Job: the last intermediate gear of a wing servo, which drives the output wheel. Heights in mm run from the top of the gear below, on which it rests; both turn freely on one fixed, hardened ø1.2 pin.

- Output wheel: 7.2 mm to one side, module 0.3, 35 teeth, shift -0.4, height 0.1 to 2.7. Above it the output shaft has a ø4.3 neck. The output is in place before this gear is lowered in.
- Driver: 6.0 mm to the opposite side, pinion of module 0.25, 10 teeth, shift +0.4, height 2.7 to 4.6. Below it is a ø6.6 hub.
- Roof: thrust face at 4.7.
- Stall torque at the output: 0.314 N m. Full speed here: 112 rpm.
- Little play, grease, shocks from landings.
- Yearly need: 50,000.

At stall the output mesh carries 0.314 / 0.00525 = 60 N, so strength decides the material: 16MnCr5 with hardened teeth. The centre distances give 13 teeth at module 0.3 for the pinion and 38 at module 0.25 for the wheel.

The pinion is 3.1 mm long. It covers the output wheel's full 2.6 mm and lifts the large wheel 0.4 mm clear above it. That wheel is 1.5 mm wide and ø9.8, so its tips pass the output's neck with 7.2 - 4.9 - 2.15 = 0.15 mm to spare as the gear is lowered in.

The pinion stands straight on the wheel with no room for a hob to run out. Metal injection moulding forms both in one piece, parted between them, which avoids a press joint under shock. The bore keeps 0.015 mm of play on the pin and has a small lead-in at each end. Overall height is 4.6 mm, which leaves 0.1 mm under the roof.

CAD program (CadQuery, mm):

```python
"""Third gear, drawn upside down: z = 0 is the large wheel's outer face, at height 4.6 in the servo, and the pinion's end at z = 4.6 rests on the gear below."""

import math
import cadquery as cq

STAGE_3 = (0.25, 10, 38, 0.4, 0.03)
STAGE_4 = (0.3, 13, 35, 0.4, 0.03)
PRESSURE_ANGLE, ROOT_FILLET = 20, 0.35  # the fillet in modules; all teeth and pins run greased
LONG_PIN_D = 1.2
BORE_PLAY, BORE_LEAD_IN = 0.015, 0.1  # the bores are cored true to the teeth and broached; hardening then moves them by 0.1%, about 0.001
THIRD_WHEEL_W, THIRD_PINION_W = 1.5, 3.1


def tip_d(module, teeth, shift):
    return module * (teeth + 2 + 2 * shift)


def root_d(module, teeth, shift):
    return module * (teeth - 2.5 + 2 * shift)


def pinion_of(stage):
    return stage[0], stage[1], stage[3]


def wheel_of(stage):
    return stage[0], stage[2], -stage[3]


def toothed(module, teeth, shift, backlash=0.0):
    """An involute spur outline with filleted roots, and one tooth on +X."""
    alpha, pitch_r = math.radians(PRESSURE_ANGLE), module * teeth / 2
    base_r, root_r, top_r = pitch_r * math.cos(alpha), root_d(module, teeth, shift) / 2, tip_d(module, teeth, shift) / 2
    involute = lambda a: math.tan(a) - a
    half_tooth = (module * (math.pi / 2 + 2 * shift * math.tan(alpha)) - backlash) / (2 * pitch_r) + involute(alpha)
    half = lambda r: half_tooth - involute(math.acos(min(1, base_r / r)))
    polar = lambda r, a: (r * math.cos(a), r * math.sin(a))

    # the root fillets meet the flanks below the base circle, where these are radial
    fillet = ROOT_FILLET * module
    centre_r = root_r + fillet
    centre_a = half_tooth + math.asin(fillet / centre_r)
    foot_r = math.sqrt(centre_r**2 - fillet**2)
    (cx, cy), (dx, dy) = polar(centre_r, centre_a), polar(fillet, (centre_a + half_tooth) / 2 + 1.25 * math.pi)
    mid_r, mid_a = math.hypot(cx + dx, cy + dy), math.atan2(cy + dy, cx + dx)

    radii = [foot_r + (top_r - foot_r) * k / 7 for k in range(8)]
    pitch = 2 * math.pi / teeth
    outline = cq.Workplane("XY").moveTo(*polar(foot_r, -half_tooth))
    for k in range(teeth):
        a = k * pitch
        rise, fall = ([polar(r, a + way * half(r)) for r in radii] for way in (-1, 1))
        outline = (
            outline
            .spline(rise[1:], includeCurrent=True)
            .threePointArc(polar(top_r, a), fall[-1])
            .spline(fall[-2::-1], includeCurrent=True)
            .threePointArc(polar(mid_r, a + mid_a), polar(root_r, a + centre_a))
            .threePointArc(polar(root_r, a + pitch / 2), polar(root_r, a + pitch - centre_a))
            .threePointArc(polar(mid_r, a + pitch - mid_a), polar(foot_r, a + pitch - half_tooth))
        )
    return outline.close()


def wheel(stage):
    return toothed(*wheel_of(stage), backlash=stage[4])


def pinion(stage):
    return toothed(*pinion_of(stage))


def bore(d, low, high):
    """A gear's bore along Z, with a lead-in at each end."""
    r, mouth = d / 2, d / 2 + BORE_LEAD_IN
    return (
        cq.Workplane("XZ")
        .polyline([(0, low), (mouth, low), (r, low + BORE_LEAD_IN), (r, high - BORE_LEAD_IN), (mouth, high), (0, high)])
        .close()
        .revolve(360, (0, 0, 0), (0, 1, 0))
    )


def make_third_gear():
    return (
        wheel(STAGE_3).extrude(THIRD_WHEEL_W)
        .union(pinion(STAGE_4).extrude(THIRD_PINION_W).translate((0, 0, THIRD_WHEEL_W)))
        .cut(bore(LONG_PIN_D + BORE_PLAY, 0, THIRD_WHEEL_W + THIRD_PINION_W))
    )


result = make_third_gear()
```
